Pupils push this wheel onto a toy car by hand and pull it off again. Take the wheel's outer face as datum and measure inward, in mm.

- Shaft: acetal, 5.4 across, 3.7 over two flats. Its end is at 5.6 and the flats run to 14.4; the gearbox starts at 14.6.
- Tyre: a rubber ring of round section, 4.5 thick, 67 outside and 58 inside as moulded. No glue.
- The car's floor plate has its edge at 10.7 and its top 11.2 below the axis. Keep the rim short of 9; the hub may pass above the plate.

Loads: 60 N pushing on, 0.15 N m when someone forces the wheel, and 30 N on the tyre when someone leans on the car. Allow for normal variation in the shaft's flats. We build 40,000 a year.

The grip on the shaft has to suit both hand force and varying flats. The bore is 5.38 mm on the round, just tight. Across the flats it is 3.8 mm, free, with four small ribs standing in to 3.5 mm. They crush by about 0.1 mm a side and take up the variation. The bore is 6.15 mm deep, so the shaft's end meets its floor and takes the 60 N directly.

The wheel is moulded in ABS. Its rim is 6.2 mm wide, with a groove whose floor is 59 mm across. The tyre stretches by 1 mm into it and holds without glue. Two slides form the groove.

Five swept spokes, 3.2 mm thick, join the rim to a hub 9.4 mm across. The hub reaches in to 11.75 mm, over the floor plate and clear of the gearbox. A 1 mm radius at its root eases the bending there.

The model, in FreeCAD:

```python
"""Wheel. Its outer face lies at z = 0, and inward is -z."""

import math
import FreeCAD as App
import Part
from FreeCAD import Vector

draft = 1
tyre_d = 67
tyre_cord = 4.5
overall_w = 90
rim_d = 64.4
rim_bore = 53.6
rim_w = 6.2
rim_edge = 0.5
wheel_w = 11.75
spokes = 5
spoke_sunk, spoke_t = 1.3, 3.2
spoke_back = spoke_sunk + spoke_t
spoke_root_r = 9.4
window_from, window_to = -9, 48
window_corner = 0.4
spoke_edge = 0.6
hub_d = 9.4
hub_hole = 2.3
stud_circle_r, stud_angle = 5.6, -29
stud_ring_d, stud_d, stud_depth = 3.6, 1.8, 0.4
hub_fit, hub_play, hub_press = 0.02, 0.1, 0.2  # tight on the round, free on the flats, tight on their four crush ribs
hub_rib, hub_rib_span, hub_lead = 0.3, 2.4, 0.4
tyre_stretch = 1  # on the tyre's diameter, when it sits in its groove
box_x = 20
shaft_d = 5.4
shaft_flats = 3.7
shaft_end = 19.4

origin = Vector(0, 0, 0)
z_axis = Vector(0, 0, 1)


def lean(height, angle=draft):
    return height * math.tan(math.radians(angle))


def polar(r, angle):
    return Vector(r * math.cos(math.radians(angle)), r * math.sin(math.radians(angle)), 0)


def around(shape, count, start_angle=0):
    return [shape.rotated(origin, z_axis, start_angle + i * 360 / count) for i in range(count)]


def prism(points, height):
    return Part.Face(Part.makePolygon(points + points[:1])).extrude(Vector(0, 0, height))


def revolved(wire):
    return Part.Face(wire).revolve(origin, z_axis, 360)


def double_flat(d, flats, height):
    box = Part.makeBox(d + 1, flats, height, Vector(-(d + 1) / 2, -flats / 2, 0))
    return Part.makeCylinder(d / 2, height).common(box)


def window_outline(grow, z):
    """One opening with rounded corners, grown outward all round."""
    outer_r = rim_bore / 2 + 0.7
    root = Vector(spoke_root_r, 0, 0)
    low_dir = (polar(outer_r, window_from) - root).normalize()
    high_dir = (polar(outer_r, window_to) - root).normalize()
    low_out = Vector(low_dir.y, -low_dir.x, 0)
    high_out = Vector(-high_dir.y, high_dir.x, 0)

    # centres of the three corner arcs
    root_c = root - (low_out + high_out) * (window_corner / (1 + low_out.dot(high_out)))

    def rim_corner(direction):
        along = root_c.dot(direction)
        reach = math.sqrt(along ** 2 - root_c.dot(root_c) + (outer_r - window_corner) ** 2)
        return root_c + direction * (reach - along)

    low_c, high_c = rim_corner(low_dir), rim_corner(high_dir)
    r = window_corner + grow

    def corner(centre, start, end):
        middle = (start + end).normalize()
        return centre + start * r, centre + middle * r, centre + end * r

    root_arc = corner(root_c, high_out, low_out)
    low_arc = corner(low_c, low_out, Vector(low_c).normalize())
    high_arc = corner(high_c, Vector(high_c).normalize(), high_out)
    outer_mid = polar(outer_r + grow, (window_from + window_to) / 2)
    wire = Part.Wire([
        Part.LineSegment(root_arc[2], low_arc[0]).toShape(),
        Part.Arc(*low_arc).toShape(),
        Part.Arc(low_arc[2], outer_mid, high_arc[0]).toShape(),
        Part.Arc(*high_arc).toShape(),
        Part.LineSegment(high_arc[2], root_arc[0]).toShape(),
        Part.Arc(*root_arc).toShape(),
    ])
    return wire.translated(Vector(0, 0, z))


def wheel_windows():
    """The five openings between the swept spokes."""
    window = Part.makeLoft([window_outline(0, -spoke_back), window_outline(lean(spoke_t), -spoke_sunk)], True, True)
    return around(window, spokes)


hub_depth = box_x + shaft_end - (overall_w / 2 - wheel_w)

# star
star = Part.makeCylinder(rim_bore / 2 + 1.5, spoke_t, Vector(0, 0, -spoke_back))
star = star.cut(wheel_windows())
window_edges = [e for e in star.Edges if e.CenterOfMass.z > -spoke_sunk - 0.001 and e.Length < rim_bore]
star = star.makeFillet(spoke_edge, window_edges)
stud_centre = Vector(stud_circle_r, 0, -spoke_sunk)
stud = prism([stud_centre + polar(stud_ring_d / 2, 60 * i) for i in range(6)], -stud_depth)
stud = stud.cut(Part.makeCylinder(stud_d / 2, stud_depth, stud_centre - Vector(0, 0, stud_depth)))
star = star.cut(around(stud, spokes, stud_angle))

# rim
section = [
    Vector(rim_bore / 2, 0, -spoke_back),
    Vector(rim_bore / 2 + lean(rim_w - spoke_back), 0, -rim_w),
    Vector(rim_d / 2, 0, -rim_w),
    Vector(rim_d / 2, 0, 0),
    Vector(rim_bore / 2 + lean(spoke_back), 0, 0),
]
rim = revolved(Part.makePolygon(section + section[:1]))
rim_edges = [e for e in rim.Edges if isinstance(e.Curve, Part.Circle) and e.Curve.Radius > rim_bore / 2 + 0.01]
rim = rim.makeFillet(rim_edge, rim_edges)

groove_r, groove_z = (tyre_d + tyre_stretch - tyre_cord) / 2, -rim_w / 2
mouth_half = tyre_cord / 2 + lean(tyre_cord, 2 * draft)
mouth = [
    Vector(groove_r, 0, groove_z + tyre_cord / 2),
    Vector(groove_r + tyre_cord, 0, groove_z + mouth_half),
    Vector(groove_r + tyre_cord, 0, groove_z - mouth_half),
    Vector(groove_r, 0, groove_z - tyre_cord / 2),
]
groove_arc = Part.Arc(mouth[3], Vector(groove_r - tyre_cord / 2, 0, groove_z), mouth[0]).toShape()
groove = revolved(Part.Wire(Part.makePolygon(mouth).Edges + [groove_arc]))
rim = rim.cut(groove)

# hub
hub_h = wheel_w - spoke_back
hub = Part.makeCone(hub_d / 2, hub_d / 2 - lean(hub_h), hub_h, Vector(0, 0, -spoke_back), Vector(0, 0, -1))
wheel = rim.fuse(star).removeSplitter().fuse(hub).removeSplitter()
hub_edges = [e for e in wheel.Edges if isinstance(e.Curve, Part.Circle) and abs(e.Curve.Radius - hub_d / 2) < 0.001]
wheel = wheel.makeFillet(1, hub_edges)

wheel = wheel.cut(Part.makeCylinder(hub_hole / 2, wheel_w, Vector(0, 0, -wheel_w)))
bore = double_flat(shaft_d - hub_fit, shaft_flats + hub_play, hub_depth)
wheel = wheel.cut(bore.translated(Vector(0, 0, -wheel_w)))
bore_edges = [e for e in wheel.Edges if e.CenterOfMass.z < -wheel_w + 0.001 and e.Length < shaft_d]
wheel = wheel.makeChamfer(hub_lead, bore_edges)

ribs = []
for x in (-hub_rib_span / 2, hub_rib_span / 2):
    tip = Vector(x, (shaft_flats - hub_press) / 2, 2 * hub_lead - wheel_w)
    rib = prism([tip, tip + Vector(0.75 * hub_rib, hub_rib, 0), tip + Vector(-0.75 * hub_rib, hub_rib, 0)],
                hub_depth - 2 * hub_lead)
    ribs += around(rib, 2)
wheel = wheel.fuse(ribs).removeSplitter()

result = wheel
Part.show(result)
```
